Fifty of these sheets make the 25.4 mm core that carries the magnets of an eight-pole servo rotor, so half a million are needed a year. The core is pressed on a shaft seat that measures 20.02 mm before it is knurled; eight arc magnets with parallel sides 10.2 mm apart, at 45 degree pitch, are glued round it with their inner faces on a 31.1 mm diameter, and put about 0.95 T into the core. Peak torque is 3.61 N m at up to 5000 rpm.

The sheet is a ring of 0.5 mm M400-50A, 31 mm outside, which leaves 0.05 mm for glue under each magnet. Half of a magnet's flux turns each way through the 5.5 mm of iron between outside and bore: 0.95 × 5.1/5.5 = 0.9 T, well below saturation.

Eight ribs, 1.7 mm wide and 0.7 mm high, stand between the magnets with about 0.06 mm of room on each side, so the magnets find their pitch without a jig. Bore and outline are cut in one stroke, so that the magnets run true to the shaft.

Four half-sheared pegs, 1.5 mm across and 0.25 mm high, lock the sheets into a pack in the die. They lie under the middle of a pole, where least flux passes. In a pack's end sheet the die pierces holes in their place, or each pack would lock to the next; the program draws only the sheet with pegs.

The part in FreeCAD (millimetres):

```python
"""Rotor lamination."""

import math
import FreeCAD as App
import Part
from FreeCAD import Vector

CORE_BORE = 20
SHEET_T = 0.5
LOCK_D, LOCK_H = 1.5, 0.25  # half-sheared pegs, by which the die stacks the sheets into packs, true to one sheet in length
POLES = 8
CORE_D = 31
CORE_RIB = (1.7, 0.7)
CORE_LOCKS = 4


def polar(radius, angle):
    return radius * math.cos(math.radians(angle)), radius * math.sin(math.radians(angle))


UP = Vector(0, 0, 1)


def rotor_sheet():
    """A ring with a low rib between each two magnets."""
    # the seam of the disc lies inside a rib
    disc = Part.makeCylinder(CORE_D / 2, SHEET_T).rotated(Vector(), UP, 180 / POLES)
    width, height = CORE_RIB
    rib = Part.makeBox(2 * height, width, SHEET_T, Vector(CORE_D / 2 - height, -width / 2, 0))
    rib = rib.makeFillet(0.3, [e for e in rib.Edges if e.BoundBox.ZLength > SHEET_T / 2])
    ribs = [rib.rotated(Vector(), UP, (k + 0.5) * 360 / POLES) for k in range(POLES)]
    bore = Part.makeCylinder(CORE_BORE / 2, SHEET_T)
    return disc.multiFuse(ribs).cut(bore).removeSplitter()


ROTOR_LOCKS = [polar((CORE_BORE + CORE_D) / 4, k * 360 / CORE_LOCKS) for k in range(CORE_LOCKS)]  # under the middle of a pole, where least flux runs
sheet = rotor_sheet()
locks = ROTOR_LOCKS

pegs = [Part.makeCylinder(LOCK_D / 2, SHEET_T + LOCK_H, Vector(x, y, 0)) for x, y in locks]
pockets = [Part.makeCylinder(LOCK_D / 2, LOCK_H, Vector(x, y, 0)) for x, y in locks]
lamination = sheet.multiFuse(pegs).cut(pockets).removeSplitter()

result = lamination
Part.show(result)
```
